- An arm that the owner pushes onto a servo's output to pull a steering or shift link.
- Output: standard 25-tooth spline, 5.9 mm over the tips and 3.6 mm long. Datum is its end face.
- Centre screw: M2.5 x 6, head 5 mm across and 2.1 high. It should enter the output by 5 mm.
- The servo's case lies 3.9 mm below the datum.
- Links: wire up to 1.4 mm thick, picked up anywhere from 7 to 19 mm from the axis, in several steps, on one side only.
- Load: 0.44 N m in a jam, which is 23 N at 19 mm and 63 N at 7 mm.
- Outdoors, wet and muddy.
- 30,000 a year.

PA6 is tough enough for knocks and doesn't rust, and moulding forms the fine spline at no extra step.

The socket is 3.2 mm deep with 0.02 mm of play, and a cone at its mouth finds the spline. The output's end face meets the socket's ceiling, so the hub stands 0.7 mm clear of the case. Over that ceiling is a 1 mm web, which lets the 6 mm screw enter by 5. A 5.6 mm recess takes part of the head.

The arm is 2 mm thick, level with the hub's top, and tapers from the 8.8 mm hub to a 5.6 mm tip. Five 1.5 mm holes stand every 3 mm from 7 to 19 mm. With 23 N on the last hole, the section through the first one bends at about 15 MPa, well within wet PA6. A link on the first hole pulls hardest, and the hole then bears 63 / (1.5 x 2) = 21 MPa.

The model, in CadQuery:

```python
"""Single horn. z = 0 is the mouth of the spline socket; the datum, the output's end face, lies at z = 3.2."""

from math import acos, cos, degrees, radians, sin
import cadquery as cq

DRAFT = 0.5
SPLINE_TEETH = 25
SPLINE_D = 5.9
SPLINE_ROOT_D = 5.3
HORN_H, HORN_HUB_D, ARM_T, ARM_TIP_D, ARM_EDGE_R = 5.2, 8.8, 2, 5.6, 0.3
HORN_HOLE_D, HORN_HOLE_FIRST, HORN_HOLE_PITCH, HORN_HOLES = 1.5, 7, 3, 5
REACH = HORN_HOLE_FIRST + (HORN_HOLES - 1) * HORN_HOLE_PITCH
HORN_BORE_D, HORN_RECESS_D, HORN_RECESS_DEPTH = 2.7, 5.6, 1
HORN_SOCKET_DEPTH, HORN_SOCKET_PLAY = 3.2, 0.02  # fits the 25-tooth spline


def level(z):
    return cq.Workplane("XY", origin=(0, 0, z))


def polar(r, angle):
    return r * cos(radians(angle)), r * sin(radians(angle))


def spline_outline(z, play=0):
    step = 360 / SPLINE_TEETH
    tooth = [(SPLINE_ROOT_D, -0.42), (SPLINE_D, -0.12), (SPLINE_D, 0.12), (SPLINE_ROOT_D, 0.42)]  # diameter, share of a pitch
    points = [polar((d + play) / 2, (k + share) * step) for k in range(SPLINE_TEETH) for d, share in tooth]
    return level(z).polyline(points).close()


lean = degrees(acos((HORN_HUB_D - ARM_TIP_D) / 2 / REACH))
root, tip = polar(HORN_HUB_D / 2, lean), polar(ARM_TIP_D / 2, lean)

plate = (
    level(HORN_H - ARM_T)
    .moveTo(root[0], -root[1])
    .lineTo(REACH + tip[0], -tip[1])
    .threePointArc((REACH + ARM_TIP_D / 2, 0), (REACH + tip[0], tip[1]))
    .lineTo(*root)
    .threePointArc((-HORN_HUB_D / 2, 0), (root[0], -root[1]))
    .close()
    .extrude(ARM_T, taper=2 * DRAFT)
    .faces(">Z").edges().fillet(ARM_EDGE_R)
)
hub = level(HORN_H - ARM_T).circle(HORN_HUB_D / 2).extrude(ARM_T - HORN_H, taper=DRAFT)
horn = plate.union(hub).faces("<Z").edges().fillet(ARM_EDGE_R)

socket = spline_outline(0, HORN_SOCKET_PLAY).extrude(HORN_SOCKET_DEPTH)
lead_in = cq.Workplane(obj=cq.Solid.makeCone(SPLINE_D / 2 + 0.1, SPLINE_ROOT_D / 2 - 0.1, 0.5))

result = (
    horn.cut(socket)
    .cut(lead_in)
    .faces(">Z").workplane(origin=(0, 0, HORN_H))
    .cboreHole(HORN_BORE_D, HORN_RECESS_D, HORN_RECESS_DEPTH)
    .pushPoints([(HORN_HOLE_FIRST + k * HORN_HOLE_PITCH, 0) for k in range(HORN_HOLES)])
    .hole(HORN_HOLE_D)
)
```
